This wall separates the high-voltage room of a substation module from the transformer room. Three 6 kV bushings pass through it.

It fills a width of 1098 mm, from the outer wall to a neighbouring partition whose edge is turned 50 mm toward the transformer. It stands on the floor plate and is 1926 mm high.

The bushings come ready mounted on a zinc-plated steel plate, 660 x 200 x 8 mm, about 16 kg in all. The plate is offered up from the high-voltage side and lies flat on the wall. Its centre is on the wall's centreline, 1296 mm above the foot. It has four M8 threads, 310 mm to each side of its centre and 60 mm above and below. The porcelains stand 200 mm apart, are 76 mm thick where they pass the wall and reach 156 mm behind the plate.

The louvred transformer room brings in outdoor air, -45 to +40 °C. Yearly need: 120.

The bushings arrive as one set, so the wall gets one opening through which all three porcelains pass together. It measures 580 x 160 mm with 20 mm corners. The outer porcelains reach 200 + 38 = 238 mm from the centre, which leaves 52 mm at the ends and 42 mm above and below. The plate covers the opening with a lap of 40 mm at each end and 20 mm along its length.

Four 9 mm holes match the plate's M8 threads. They lie 20 mm outside the opening's ends, and the bolts go in from the transformer side. The set's weight puts only 16 x 9.81 / 4 = 39 N on each.

The wall is 2 mm S235, laser-cut, with both upright edges folded 50 mm toward the transformer. That keeps the high-voltage face flat for the plate, and one fold meets the neighbouring partition's edge for welding. It is powder coated with the housing.

An unbroken coat would lie under the bushing plate and under the bolt heads, so nothing would surely earth the plate, and a failed bushing could leave it live at 6 kV. Before coating, a spot 30 mm across is therefore masked round each of the four bolt holes on the high-voltage face. The plate, which reaches at least 20 mm past the holes' centres, covers these spots; they get contact grease against rust, and the bolts press the plate's zinc onto bare steel, drawing the 2 mm sheet in past the coat's thickness of about 0.1 mm.

The part in CadQuery (millimetres):

```python
"""Bushing partition."""

import cadquery as cq

MODULE_W = 2200
HALF_W = MODULE_W / 2
SKIN, WALL_D = 2, 50
INNER_W = HALF_W - SKIN  # from the module's middle to the inside of its skin
BASE_H = 100
FLOOR_T = 4
FLOOR_Z = BASE_H + FLOOR_T
WALL_TOP = 2030
WALL_H = WALL_TOP - FLOOR_Z
WALL_BUSHING_Z = 1400
BUSHING_PLATE = (660, 200, 8)
BUSHING_PLATE_BOLTS = [(x, z) for x in (-310, 310) for z in (-60, 60)]
CLEAR = {4: 4.5, 5: 5.5, 6: 6.6, 8: 9, 10: 11, 12: 13.5}


def wall_skin(length):
    outside = (
        cq.Workplane("XY")
        .box(length, WALL_D, WALL_H, centered=(True, False, False))
        .edges("|Z and <Y")
        .fillet(2 * SKIN)
    )
    inside = (
        cq.Workplane("XY", origin=(0, SKIN, 0))
        .box(length - 2 * SKIN, WALL_D, WALL_H, centered=(True, False, False))
        .edges("|Z and <Y")
        .fillet(SKIN)
    )
    return outside.cut(inside)


z = WALL_BUSHING_Z - FLOOR_Z
opening = (
    cq.Workplane("XZ", origin=(0, 0, z))
    .rect(BUSHING_PLATE[0] - 80, BUSHING_PLATE[1] - 40)
    .extrude(-SKIN)
    .edges("|Y")
    .fillet(20)
)
# Round each hole, the face at y = 0 is masked 30 mm across before coating, to earth the plate
bolt_holes = (
    cq.Workplane("XZ", origin=(0, 0, z))
    .pushPoints(BUSHING_PLATE_BOLTS)
    .circle(CLEAR[8] / 2)
    .extrude(-SKIN)
)

result = wall_skin(INNER_W).cut(opening).cut(bolt_holes)
```
